The free end of a 12 mm ball screw runs in a small bearing, 13 mm outside and 5 wide on a 6 mm journal, which needs a holder that lets the screw grow in length; two go into each mill, 80 a year. From the screw's axis, a flat pad lies 10 mm behind, and a slide passes 14 mm in front. On the upright screw the channel round the holder is 48 mm wide; on the level one the holder drops into a pocket 40.1 mm wide and 10.1 mm long along the screw, with corners of 3.5 mm radius. On the upright screw a rubber-faced nut, 42 x 26 mm, lands on the holder with 1.1 kN along the axis, and the holder's other end stands on the machine's beam.

The block must guide the bearing sideways without gripping it lengthwise. Its 13 mm seat is 5.5 mm deep for a bearing 5 mm wide, so the screw has 0.5 mm to grow. A 320 mm steel screw in an aluminium frame shifts by about 320 x 11e-6 x 20 = 0.07 mm over 20 degrees. A 9 mm hole behind the seat lets the journal pass and leaves a shoulder.

At 40 x 20 x 10 mm the block fits the channel, drops into the pocket with 0.05 mm to spare a side, its corners rounded to match, and stays 4 mm under the slide. Two M3 screws, 28 mm apart, pull it onto its pad. They do not carry the landing nut: that load runs straight through the block into the beam, at about 2 MPa.

It is milled from 6061-T6, with the seat bored at a set height from the sole so that the screw lies parallel to its guides, and black anodised. The seat must measure 13.000 to 13.018 mm (H7) after anodising: a layer 0.01 mm thick narrows it by about 0.01 mm, enough to grip the bearing.

CAD program (OpenSCAD, mm):

```openscad
// Support block. Origin: on the screw's axis, at the mouth of the seat; z points out of the mouth.
//
// The sole, at y = -10, lies on the pad; the slide passes on the +y side. FRONT here points to the pad.

$fn = 96;
eps = 0.01;

FRONT = [90, 0, 0];  // turns z to -y
LEAD_IN = 0.5;  // chamfer of seats and spigots
CLEARANCE = 3.4;  // M3
COUNTERBORE = 6;

FLOAT_D = 13;
SUPPORT_W = 40;
SUPPORT_H = 20;
SUPPORT_T = 10;
SUPPORT_R = 3.5;
SUPPORT_SCREW_X = 14;
FLOAT_DEPTH = 5.5;
FLOAT_OPENING = 9;
SUPPORT_SINK = 6;  // counterbore depth

// A box with its top at z = 0 and its edges along y rounded.
module slab(width, height, thickness, radius) {
    translate([0, 0, -thickness / 2])
        rotate([90, 0, 0])
            linear_extrude(height, center = true)
                offset(r = radius)
                    square([width - 2 * radius, thickness - 2 * radius], center = true);
}

// A bore with its lead-in, from z = 0 down.
module seat(diameter, depth) {
    r = diameter / 2;
    rotate_extrude()
        polygon([
            [0, -depth], [r, -depth], [r, -LEAD_IN],
            [r + LEAD_IN, 0], [r + LEAD_IN, eps], [0, eps]
        ]);
}

// A counterbored screw hole, from its mouth at z = 0 up, through the metal.
module screw_hole(depth, sink) {
    translate([0, 0, -eps]) {
        cylinder(d = CLEARANCE, h = depth + 2 * eps);
        cylinder(d = COUNTERBORE, h = sink + eps);
    }
}

difference() {
    slab(SUPPORT_W, SUPPORT_H, SUPPORT_T, SUPPORT_R);
    seat(FLOAT_D, FLOAT_DEPTH);
    translate([0, 0, -SUPPORT_T - eps])
        cylinder(d = FLOAT_OPENING, h = SUPPORT_T + 2 * eps);
    for (x = [-SUPPORT_SCREW_X, SUPPORT_SCREW_X])
        translate([x, SUPPORT_H / 2, -SUPPORT_T / 2])
            rotate(FRONT)
                screw_hole(SUPPORT_H, SUPPORT_SINK);
}
```
